Design the rotor of a pool robot's suction pump, which pushes about 150 l/min of filtered water straight up through a round duct of 62 mm bore. It sits on a vertical 8 mm shaft whose last 15 mm have a flat 3 mm from the axis and whose end is tapped M4; the duct reaches from 20 mm below the shaft's end to 17.5 mm above it. The motor turns counterclockwise seen from above and gives 0.12 N m at 2,500 rpm and 0.25 N m at most. The mould may open only in a straight line, and 30,000 a year are needed.

With 62 mm of duct I take 60 mm across the blades, which leaves 1 mm at the tips for shaft play and fine grit.

Straight mould opening settles the blade count and length. Each of the three blades covers 90 degrees seen from above, so 30 degrees stay open between neighbours. Nothing overlaps, and the parting line winds up along the blades without any slides. The hub narrows away from that line both ways, by 0.6 degrees a side: upward from 14.5 mm across above the line, and downward below it, from 14.1 mm at 15 mm above its foot to 13.8 mm at the foot. If it narrowed upward all the way, it would lock in the lower mould half under the blades by up to 0.15 mm a side. Between neighbours the line runs back down to the next blade and leaves a step of up to 0.3 mm on the hub. The blades twist 88 degrees over 14 mm of height, and their leading and trailing edges are trimmed square.

Glass-filled polypropylene is stiff enough to hold the tip gap and takes up hardly any water. The hub is 14.5 mm across at its widest. Its D-shaped bore takes 14 mm of shaft, so the flat carries the torque and the screw only holds the rotor down. A 2.5 mm floor with a 4.4 mm hole rests on the shaft's end under the M4 screw. The flow is still to be measured.

The part in CadQuery (millimetres):

```python
"""Impeller. Z runs up the shaft's axis from the hub's foot, 14 mm below the shaft's end.
PUMP_FACE (the motor's face) and IMPELLER_FOOT are heights above the pool's floor."""

import math
import cadquery as cq

WALL = 2.5
SHAFT_D = 8
PUMP_FACE, PUMP_SHAFT, IMPELLER_D, BLADES, BLADE_HIGH, BLADE_TWIST, BLADE_ARC = 153, 41, 60, 3, 14, 88, 16
IMPELLER_FOOT = 180
SHAFT_FLAT = 3


def slope(angle):
    return math.tan(math.radians(angle))


def polar(r, angle):
    return r * math.cos(math.radians(angle)), r * math.sin(math.radians(angle))


def post(x, y, root, tip, d, draft=0.6):
    """A boss or cored hole of diameter d at its root, drafted toward its tip."""
    long = abs(tip - root)
    way = cq.Vector(0, 0, 1 if tip > root else -1)
    return cq.Workplane(obj=cq.Solid.makeCone(d / 2, d / 2 - long * slope(draft), long, cq.Vector(x, y, root), way))


def around(shape, count, start=0):
    return [shape.rotate((0, 0, 0), (0, 0, 1), start + k * 360 / count) for k in range(count)]


def blade_sector(start, arc, z, r=IMPELLER_D / 2):
    return (
        cq.Workplane("XY", origin=(0, 0, z))
        .moveTo(*polar(5, start))
        .lineTo(*polar(r, start))
        .threePointArc(polar(r, start + arc / 2), polar(r, start + arc))
        .lineTo(*polar(5, start + arc))
        .close()
    )


def blade_tips():
    """The wedge that trims a blade's edges square."""
    return (
        cq.Workplane("XY", origin=(0, 0, -1))
        .polyline([(0, 0), *(polar(40, a) for a in (9, -40, 7 - BLADE_TWIST))])
        .close()
        .extrude(20)
    )


def under_blade():
    """The lower mould half's room under a blade: one side climbs inside the blade, the other runs back down through the gap to the next."""
    low, high = (-115, -51, 13), (8 - BLADE_TWIST, 11 - BLADE_TWIST, 14 - BLADE_TWIST)
    bottom, top = (
        [cq.Vector(*p, z) for p in (polar(3, way[0]), *(polar(20, a) for a in way), polar(3, way[-1]))]
        for way, z in ((low, 0), (high, BLADE_HIGH + 0.5))
    )
    faces = [cq.Face.makeFromWires(cq.Wire.makePolygon(points, close=True)) for points in (bottom, top)]
    for a, b, c, d in zip(bottom, bottom[1:] + bottom[:1], top, top[1:] + top[:1]):
        faces.append(cq.Face.makeRuledSurface(cq.Edge.makeLine(a, b), cq.Edge.makeLine(c, d)))
    return cq.Workplane(obj=cq.Solid.makeSolid(cq.Shell.makeShell(faces)))


seat = PUMP_FACE + PUMP_SHAFT - IMPELLER_FOOT
blade = blade_sector(0, BLADE_ARC, 1).twistExtrude(BLADE_HIGH, -BLADE_TWIST).intersect(blade_tips())

# the hub narrows upward above the parting line and downward below it
impeller = post(0, 0, 0, seat + WALL, 14.5)
for room in around(under_blade(), BLADES):
    impeller = impeller.cut(room)
impeller = impeller.union(post(0, 0, BLADE_HIGH + 1, 0, 14.1))
for each in around(blade, BLADES):
    impeller = impeller.union(each)

flat = SHAFT_FLAT + 0.13
bore = post(0, 0, 0, seat, SHAFT_D + 0.25, 0.55).intersect(
    cq.Workplane("XY").center((flat - 9) / 2, 0).rect(flat + 9, 18).extrude(seat, taper=0.55)
)
impeller = impeller.cut(bore).cut(cq.Workplane("XY").circle(4.4 / 2).extrude(20))

result = impeller
```
